Everything on a centrifuge's lid hangs on this part, and it also lies over the rotor as a barrier if that bursts. Measure x from the middle, to the right as seen from the front, and y forward from the hinge axis; the part's underside lies 2 mm above that axis.

Hinges at x ±228: knuckles 60 wide, 8 mm radius, with leaves welded on top. A 25 mm square tube, welded on top across the lid at y 55.5, stiffens the rear. Gas springs: M6 at x ±335, y 74.5, each pushing up with 350 N. Lock strikers: M6 stems at x ±290, y 514.5, to be set ±1 mm sideways. Cover: M5 at x ±323, y 529.5 and x ±280, y 32.5. Inner disc: four M4 on 165 mm radius about x 68, y 266.5, with a 32 mm sight port in its middle.

The cover leaves 702 × 576 inside. Users press the front edge with 58 N. Yearly: 3,000.

A barrier that also carries hinges, springs and locks wants tough, weldable sheet, so this is 3 mm S355, laser-cut, bent and powder coated. It measures 700 × 573 mm, just inside the cover.

Stiffness decides its shape. The user presses at the front while the springs push near the hinge, some 500 mm behind. A flat 3 mm plate would bend by about 7.5 mm under 58 N. Flanges 19 mm high along both sides raise its second moment from 1,600 to about 11,900 mm⁴ and bring that down to 1 mm. They stop short of the rounded corners, so the bends run out cleanly.

At the rear, two notches 74 mm wide and 11 mm deep clear the hinge knuckles. The striker holes are 9 mm for M6 stems, which gives 1.5 mm of adjustment each way. The disc's four holes are 5.4 mm for clinch nuts, so its screws go in from below with nothing to hold above.

CAD program (FreeCAD, mm):

```python
"""Lid plate, drawn shut. Here y runs rearward and z up, with the hinge axis at y 284.5, z 311; x is as in the brief."""

import FreeCAD as App
import Part
from FreeCAD import Vector
import math

WIDTH = 720
FRONT = -300
TRAY_T = 3
SIDE = WIDTH / 2 - TRAY_T
M6 = 6.6
M8 = 9
CLINCH = {3: 4.2, 4: 5.4, 5: 6.4}  # holes for self-clinching nuts
AXIS_X, AXIS_Y = 68, 18
LID_Z = 313
LID_T = 3
COVER_REAR = 291.5
COVER_R = 26
LID_SCREWS = [(-323, -245, 34), (323, -245, 34), (-280, 252, 40), (280, 252, 40)]  # x, y of the cover's screws; the third number is a depth in the cover, not used here
DISC_SCREW_R = 165
PORT_D = 32
HINGE_W = 60
HINGE_X = 228
STRUT_X = 335
STRUT_TOP_Y = 210
STRIKER_X = 290
STRIKER_Y = -230
X = Vector(1, 0, 0)
Z = Vector(0, 0, 1)
SIDES = (-1, 1)
CHAMBER = (AXIS_X, AXIS_Y)
LOCKS = [(s * STRIKER_X, STRIKER_Y) for s in SIDES]
DISC_HOLES = [
    (AXIS_X + DISC_SCREW_R, AXIS_Y),
    (AXIS_X, AXIS_Y + DISC_SCREW_R),
    (AXIS_X - DISC_SCREW_R, AXIS_Y),
    (AXIS_X, AXIS_Y - DISC_SCREW_R),
]


def flange(corner, out, up, width, height, t):
    """A square bend of inside radius t with its leg; corner is the middle of the outer corner line."""
    along = out.cross(up)
    start = corner - along * (width / 2)
    c = math.sqrt(0.5)

    def at(u, v):
        return start + out * u + up * v

    profile = Part.Wire([
        Part.Arc(at(-2 * t, 0), at(-2 * t + 2 * t * c, 2 * t - 2 * t * c), at(0, 2 * t)).toShape(),
        Part.makeLine(at(0, 2 * t), at(0, height)),
        Part.makeLine(at(0, height), at(-t, height)),
        Part.makeLine(at(-t, height), at(-t, 2 * t)),
        Part.Arc(at(-t, 2 * t), at(-2 * t + t * c, 2 * t - t * c), at(-2 * t, t)).toShape(),
        Part.makeLine(at(-2 * t, t), at(-2 * t, 0)),
    ])
    return Part.Face(profile).extrude(along * width)


def sheet(x, y, length, width, radius=0):
    """A piece as thick as the lid, centred on x, y, with its upright edges rounded."""
    box = Part.makeBox(length, width, LID_T, Vector(x - length / 2, y - width / 2, LID_Z))
    if radius:
        upright = [e for e in box.Edges if e.BoundBox.ZLength > LID_T / 2]
        box = box.makeFillet(radius, upright)
    return box


y0, y1, half, r = FRONT + 13, COVER_REAR - 5.5, SIDE - 7, COVER_R - 4
middle = (y0 + y1) / 2
plate = sheet(0, middle, 2 * half, y1 - y0, r)

cuts = [sheet(s * half, middle, 4 * LID_T, y1 - y0 - 2 * r) for s in SIDES]
cuts += [sheet(s * HINGE_X, y1, HINGE_W + 14, 22, 2) for s in SIDES]

holes = [(CHAMBER, PORT_D)]
holes += [(p, CLINCH[4]) for p in DISC_HOLES]
holes += [(p[:2], M6) for p in LID_SCREWS]
holes += [((s * STRUT_X, STRUT_TOP_Y), M6) for s in SIDES]
holes += [(p, M8) for p in LOCKS]  # wide, so that the strikers can be set to the locks
for (x, y), d in holes:
    cuts.append(Part.makeCylinder(d / 2, LID_T + 2, Vector(x, y, LID_Z - 1)))
plate = plate.cut(cuts)

# keep it flat against the gas springs
flanges = [
    flange(Vector(s * half, middle, LID_Z), X * s, Z, y1 - y0 - 2 * (r + 4), 19, LID_T)
    for s in SIDES
]

result = plate.multiFuse(flanges).removeSplitter()
Part.show(result)
```
